An LCD module lies in a plastic carrier under a robot's top glass. It goes in from below and must be held up softly at each end, yet come out for repair. Design the holder for one end; the other end takes the same piece turned round. Sizes are from the LCD's centre.

- LCD: 229.5 × 149 mm, 270 g. Its back is 3.5 mm above the carrier's ledge.
- A foam pad, 16 × 76 × 5 mm, goes between holder and LCD, centred 105 mm out.
- The ledge runs from 115 to 133 mm out and 82 mm to each side. It has pilot holes for 2.9 mm screws 125 mm out, 36 mm to each side.
- A microphone sits in a 10 mm hole, 125 mm out on the centre line. It must come out with the holder in place.
- Jolts of 5 g.
- 400 a year.

A flat plate is enough, because the ledge and the foam already set the heights: the 5 mm pad is squeezed to 3.5 mm, or by 30%. I laser cut it from 2 mm DC01, tumble off the burrs near the LCD, and zinc plate it.

It measures 36 × 88 mm with 4 mm corners, from 96 to 132 mm out, so it backs the whole pad and stays on the ledge. Two 3.4 mm holes match the pilots. A 12 mm wide notch, open at the outer edge, leaves the microphone's hole free.

In a 5 g jolt each end holds about 7 N, but the squeezed foam presses harder. At an assumed 0.05 MPa it gives about 60 N, 20 mm from the screws. Beside the notch and the two holes 69 mm of plate remain, so the stress is 1,200 / 46 = 26 MPa. The plate stays flat and presses the pad evenly.

The part in build123d (millimetres):

```python
"""Screen clamp. Two of them press the LCD up into its carrier through foam; the notch clears the microphone."""

from build123d import *

CUT = Mode.SUBTRACT
CLEAR = {3: 3.4, 4: 4.5, 5: 5.5, 6: 6.6, 10: 11}  # clearance holes, by thread size
LEDGE_X = 125
SCREEN_CLAMP = (36, 88, 4)
SCREEN_SCREWS = [(LEDGE_X, -36), (LEDGE_X, 36)]
SHEET = 2


def holes(d, spots=((0, 0),), plane=Plane.XY):
    with BuildSketch(plane) as sketch:
        with Locations(*spots):
            Circle(d / 2)
    return sketch.sketch


def pads(size, spots=((0, 0),), plane=Plane.XY):
    """Rounded rectangles (length, width, radius) or slots (length, width)."""
    with BuildSketch(plane) as sketch:
        with Locations(*spots):
            RectangleRounded(*size) if len(size) == 3 else SlotOverall(*size)
    return sketch.sketch


with BuildPart() as part:
    extrude(pads(SCREEN_CLAMP, [(LEDGE_X + 7 - SCREEN_CLAMP[0] / 2, 0)]), SHEET)
    extrude(pads((26, 12), [(LEDGE_X + 7, 0)]), SHEET, mode=CUT)
    extrude(holes(CLEAR[3], SCREEN_SCREWS), SHEET, mode=CUT)

result = part.part
```
